In a gyroscope toy, the upper unit nods on a 1.5 mm steel pin while the drive passes down to the wheels, and this gear sits on that pin. Take x along the pin from the middle. Above, a nylon 10-tooth pinion (shift +0.2) lies at x −5.0 to −2.6, 8.70 mm away, and must be slowed 2.5 to 1. From x −2.6 on, the same shaft carries a worm wheel 5.3 mm across. Below, 9.00 mm away, a nylon 26-tooth wheel (shift −0.2) lies at −2.6 to −0.4. All spur teeth are module 0.5. Two cups, 3.9 mm wide and 0.6 mm deep with floors at ±6.2 mm, must hold the gear until the pointed pin is pushed through. It runs greased at 273 rpm with up to 12 mN m. Yearly need: 50,000.

Slowing 2.5 to 1 takes 25 teeth, and 9 mm to a 26-tooth wheel leaves 10 for the pinion below. Both are moulded in one piece of acetal, which pairs well with the nylon on either side.

The 25-tooth wheel reaches 6.65 mm from the pin and the worm wheel 2.66 mm from its own shaft. Together that is more than the 8.70 mm between them, so they must not overlap along x. The large teeth therefore end at −3.3 mm, 0.7 mm short of the worm wheel.

The pinion carries 12 / 2.5 = 4.8 N. Its root is 3.95 mm across, which leaves 1.15 mm of wall over the 1.65 mm bore.

Hubs run out to ±6 mm. They dip 0.4 mm into the cups, which keep the bore close enough to line for the pin's point to find it. The bore is parallel under the teeth, where it sets the mesh, and drafted in the long hub so that the core pin draws.

The model, in FreeCAD:

```python
"""First gear. The brief's x is Z here, from the same middle. Its bore is parallel under the teeth, and drafted in the long hub; the pivot pin's point leads it in."""

import FreeCAD as App
import Part
from FreeCAD import Vector
from math import acos, cos, degrees, pi, radians, sin, tan

FINE_DRAFT = 0.6  # of the hubs, and of the bore in the long hub
RUN = 0.2  # the bore's lead-in; half of it widens the long hub
GEAR_PLAY = 0.15  # play of the bore on its pin, where it is parallel
PRESSURE_ANGLE, BACKLASH = 20, 0.06  # each tooth is thinned by so much
SHIFT = 0.2
FIRST_WHEEL, FIRST_PINION = (0.5, 25, -SHIFT), (0.5, 10, SHIFT)
FIRST_LAYER = (-5.2, -3.3)
MIDDLE_LAYER = (-2.6, -0.4)
SMALL_PIN = 1.5
SMALL_HUB = 3.3
HUB_END = 6


def polar(r, angle):
    return Vector(r * cos(radians(angle)), r * sin(radians(angle)), 0)


def lean(height, angle=FINE_DRAFT):
    return height * tan(radians(angle))


def core(d, z0, z1, angle=FINE_DRAFT):
    """A round boss or core pin, d across at z0, that narrows by the draft toward z1."""
    height = abs(z1 - z0)
    return Part.makeCone(d / 2, d / 2 - lean(height, angle), height, Vector(0, 0, z0), Vector(0, 0, z1 - z0))


def teeth(gear):
    """An involute spur gear with a tooth on +X."""
    module, count, shift = gear
    pitch, angle = module * count / 2, radians(PRESSURE_ANGLE)
    base, tip, root = pitch * cos(angle), pitch + module * (1 + shift), pitch - module * (1.25 - shift)
    start = max(base, root)

    def half(r):
        at = acos(min(base / r, 1))
        return degrees((module * (pi / 2 + 2 * shift * tan(angle)) - BACKLASH) / (2 * pitch) + tan(angle) - angle - tan(at) + at)

    step = 360 / count
    radii = (start, start + (tip - start) * 0.4, tip)
    edges = []
    for i in range(count):
        middle = i * step
        rise = [polar(r, middle - half(r)) for r in radii]
        fall = [polar(r, middle + half(r)) for r in reversed(radii)]
        foot = polar(root, middle + half(start))
        next_foot = polar(root, middle + step - half(start))
        edges += [
            Part.LineSegment(polar(root, middle - half(start)), rise[0]).toShape(),
            Part.Arc(*rise).toShape(),
            Part.LineSegment(rise[-1], fall[0]).toShape(),
            Part.Arc(*fall).toShape(),
            Part.LineSegment(fall[-1], foot).toShape(),
            Part.Arc(foot, polar(root, middle + step / 2), next_foot).toShape(),
        ]
    return Part.Face(Part.Wire(edges))


def toothed(gear, z0, z1):
    return teeth(gear).translated(Vector(0, 0, z0)).extrude(Vector(0, 0, z1 - z0))


bore = SMALL_PIN + GEAR_PLAY
gear = toothed(FIRST_WHEEL, *FIRST_LAYER).multiFuse([
    toothed(FIRST_PINION, FIRST_LAYER[1], MIDDLE_LAYER[1]),
    core(SMALL_HUB, FIRST_LAYER[0], -HUB_END),
    core(SMALL_HUB + RUN / 2, MIDDLE_LAYER[1], HUB_END),
]).removeSplitter()

# The bore: parallel, then drafted, with a lead-in at its mouth
gear = gear.cut(Part.makeCylinder(bore / 2, HUB_END, Vector(0, 0, -HUB_END)))
gear = gear.cut(core(bore + 2 * lean(HUB_END), HUB_END, 0))
gear = gear.cut(core(bore + 2 * RUN, HUB_END, HUB_END - RUN, 45))

result = gear.removeSplitter()
Part.show(result)
```
